- Holds the middle hinge in a drone's elevator and ties its two skins together.
- Datum: the hinge axis; distances aft of it, heights above and below.
- Elevator's outer faces here: +8.6 and −9.6 at 0; +6.3 and −6.7 at 25; +3.8 and −3.8 at 50; trailing edge at 73, 2.5 thick.
- Its nose starts 0.6 behind the axis and falls back 28 degrees above and below, for the throw of 25 degrees each way.
- Skins are 1.2 thick and bonded to the rib.
- The hinge's shank points aft: 4.4 diameter from 3.2 to 18, then tapered to its end at 20. It is glued in from the front.
- Hinge load: about 35 N with the servo stalled.
- One in each of two elevator halves: 300 a year.

The rib needs a deep round socket in a thin plate. That shape is awkward in sheet but free in powder printing, so it is PA12.

The plate is 2 mm thick. It fills the room between the skins, less a 0.1 mm glue line, and ends 64 mm behind the axis, where hardly 2 mm of height is left. Its front edges follow the bevelled nose.

Around the shank the plate swells to a boss of 7.8 mm. The bore is 4.5 mm, which leaves 0.1 mm on the diameter for glue and a wall of 1.65 mm. Printed holes scatter by about 0.2 mm, more than that play, so the shank may not enter a bore left as printed: a 4.5 mm drill is run down each one before gluing. The bore runs 20.5 mm back from the axis, so the shank never bottoms. About 15 mm of the shank is bonded at its full diameter: 35 N over π × 4.4 × 15 = 207 mm² is only 0.17 MPa.

The model, in CadQuery:

```python
"""Elevator rib B."""

import math
import cadquery as cq

BOND = 0.1  # glue line
RIB = 2
SKIN = 1.2
LINING = SKIN + BOND  # ribs and fittings begin so far under the outer face
EDGE = 2 * SKIN + BOND  # trailing edges
HINGE_Z, HINGE_GAP = 10, 0.6  # hinge axes over the flat face; half of the gap
ELEVATOR_Y, FIN_X = 1425, 702
# x, leading edge, chord, heights of crest, flat face, nose and tail edge, end of the flat
TAIL_ROOT = (90, 1160, 330, 28, 0, HINGE_Z, HINGE_Z - EDGE / 2, 0.81)
TAIL_TIP = (FIN_X, 1290, 215, 22, 0, HINGE_Z, HINGE_Z - EDGE / 2, 0.63)
NOSE_BEVEL = 28
HINGE_D, HINGE_L, HINGE_BOSS = 4.4, 20, 8
ELEVATOR_X = 200  # the horn
HINGE_X = 200  # the middle hinge, from the horn


def between(a, b, x):
    """The row at x on the straight line from row a to row b."""
    f = (x - a[0]) / (b[0] - a[0])
    return [u + (v - u) * f for u, v in zip(a, b)]


def crest(f, u):
    """The point of the curved face at u of the chord: the NACA four-digit thickness form over a flat bottom."""
    x, le, chord, top, _, nose, tail, _ = f
    form = 2.969 * math.sqrt(u) - 1.26 * u - 3.516 * u ** 2 + 2.843 * u ** 3 - 1.036 * u ** 4
    base = nose + (tail + EDGE - nose) * u
    return cq.Vector(x, le + chord * u, base + (top - base) * form)


def floor_at(f, y):
    """The height of the flat face, which rises to the tail edge behind its kink."""
    _, le, chord, _, low, _, tail, flat = f
    kink = le + chord * flat
    return low + (tail - low) * max(y - kink, 0) / (le + chord - kink)


def tail_at(x):
    return between(TAIL_ROOT, TAIL_TIP, x)


def headroom(x, y):
    """Floor and ceiling for what lies between the shells at x and y from the hinge, as heights over its axis."""
    f, at_y = tail_at(ELEVATOR_X + x), ELEVATOR_Y + y
    here, behind = (crest(f, (at_y + step - f[1]) / f[2]) for step in (0, 0.1))
    return floor_at(f, at_y) + LINING - HINGE_Z, here.z - LINING / (behind - here).normalized().y - HINGE_Z


def limits(y):
    floors, ceilings = zip(*(headroom(HINGE_X + s * HINGE_BOSS / 2, y) for s in (1, -1)))
    return max(floors), min(ceilings)


def rod(d, length):
    return cq.Workplane("XZ").circle(d / 2).extrude(-length)


lean = math.radians(NOSE_BEVEL)
nose, tail = HINGE_GAP + LINING / math.cos(lean), next(y for y in range(HINGE_L, 100) if limits(y)[1] - limits(y)[0] < 2)
low, high = (nose + abs(z) * math.tan(lean) for z in limits(8))
roof = [(y, limits(y)[1]) for y in (high + (tail - high) * k / 4 for k in range(5))]

boss = rod(HINGE_BOSS - 2 * BOND, HINGE_L).union(
    cq.Workplane("XY").box(RIB, 101, 62, centered=(True, False, True)).translate((0, -1, 0)))

result = (
    cq.Workplane("YZ")
    .moveTo(*roof[0])
    .spline(roof[1:], includeCurrent=True)
    .lineTo(tail, limits(tail)[0])
    .lineTo(low, limits(low)[0])
    .lineTo(nose, 0)
    .close()
    .extrude(HINGE_BOSS / 2, both=True)
    .intersect(boss)
    .cut(rod(HINGE_D + BOND, HINGE_L + 0.5))  # a hinge's bore is drilled to this size after printing
)
```
